- Returns a pumping handle to its upright rest after each stroke.
- Datum: the handle's axis, seen from the handle's side with the frame plate behind; angles run anticlockwise from +x.
- A fixed boss, 36 mm across, surrounds the axis. Between frame plate and handle there are 7.5 mm.
- A fixed stud of 14 mm stands at 33 mm radius, at 180 degrees.
- A stud of 7 mm on the handle stands at 33 mm radius, at 304 degrees in the rest position. It moves 52 degrees clockwise in a stroke.
- Wanted: at least 0.3 N m at rest and not much over 1 N m at the end of the stroke.
- Used rarely, in runs of about 17 strokes. 1,000 a year.

The studs and the boss call for a torsion spring wound round the boss, with a straight leg on each stud. The legs are 25 mm long and need no hooks, since the preload keeps them against the studs.

The 7.5 mm gap limits the coil. Wire of 2 mm at 2.6 mm pitch makes 1.48 turns and takes 5.8 mm, with about 0.8 mm free on each side.

That coil, 43 mm in mean diameter, gives 206,000 x 2⁴ / (64 x 43 x 1.48) = 0.81 N m per radian. Fitted with 24 degrees of preload it holds 0.34 N m, and after the stroke about 1.1 N m. The wire then sees some 1,350 MPa in bending. That is high, and acceptable only because the handle is seldom used.

It is wound left-handed, so that the stroke winds it tighter. Its inside shrinks from 20.5 to 18.6 mm radius, still 0.6 mm clear of the boss. It is bent from spring steel wire and blackened.

The model, in CadQuery:

```python
"""Handle spring. A torsion spring round the fixed boss, drawn as it sits: wound up by its preload, 24 degrees from its free shape.

The z axis is the handle's axis and points from the frame plate to the handle; z = 0 is the middle of the first turn's wire, 1.8 mm off the plate.
The model's +x lies at HANDLE_COIL_FROM, 153.4 degrees, in the brief's angles.
"""

import math
import cadquery as cq


def polar(radius, angle):
    return cq.Vector(radius * math.cos(math.radians(angle)), radius * math.sin(math.radians(angle)), 0)


def heading(way):
    return math.degrees(math.atan2(way.y, way.x))


def acos(ratio):
    return math.degrees(math.acos(ratio))


RATCHET_TEETH = 24
STUD_TAIL_D = 7
PAWL_R = 33
HOLD_PAWL = 180
HOLD_STUD_D = 14
BACK_TRAVEL = 4
DRIVE_PAWL = HOLD_PAWL + 8 * 360 / RATCHET_TEETH + BACK_TRAVEL
HANDLE_COIL_R = 21.5
HANDLE_WIRE = 2
HANDLE_COIL_PITCH = 2.6
HANDLE_LEG = 25
HANDLE_COIL_FROM = HOLD_PAWL - acos((HANDLE_COIL_R + (HANDLE_WIRE + HOLD_STUD_D) / 2) / PAWL_R)
HANDLE_COIL_TO = DRIVE_PAWL + acos((HANDLE_COIL_R + (HANDLE_WIRE + STUD_TAIL_D) / 2) / PAWL_R) - 720
HANDLE_COIL_RISE = HANDLE_COIL_PITCH * (HANDLE_COIL_FROM - HANDLE_COIL_TO) / 360

coil = cq.Wire.makeHelix(HANDLE_COIL_PITCH, HANDLE_COIL_RISE, HANDLE_COIL_R, lefthand=True).Edges()[0]
tip = cq.Vector(HANDLE_COIL_R, HANDLE_LEG, 0)
end = coil.endPoint()
path = cq.Wire.assembleEdges(
    [
        cq.Edge.makeLine(tip, coil.startPoint()),
        coil,
        cq.Edge.makeLine(end, end + polar(HANDLE_LEG, heading(coil.tangentAt(1)))),
    ]
)

spring = (
    cq.Workplane("XZ", origin=tip.toTuple())
    .circle(HANDLE_WIRE / 2)
    .sweep(path, transition="transformed")
)

result = spring
```
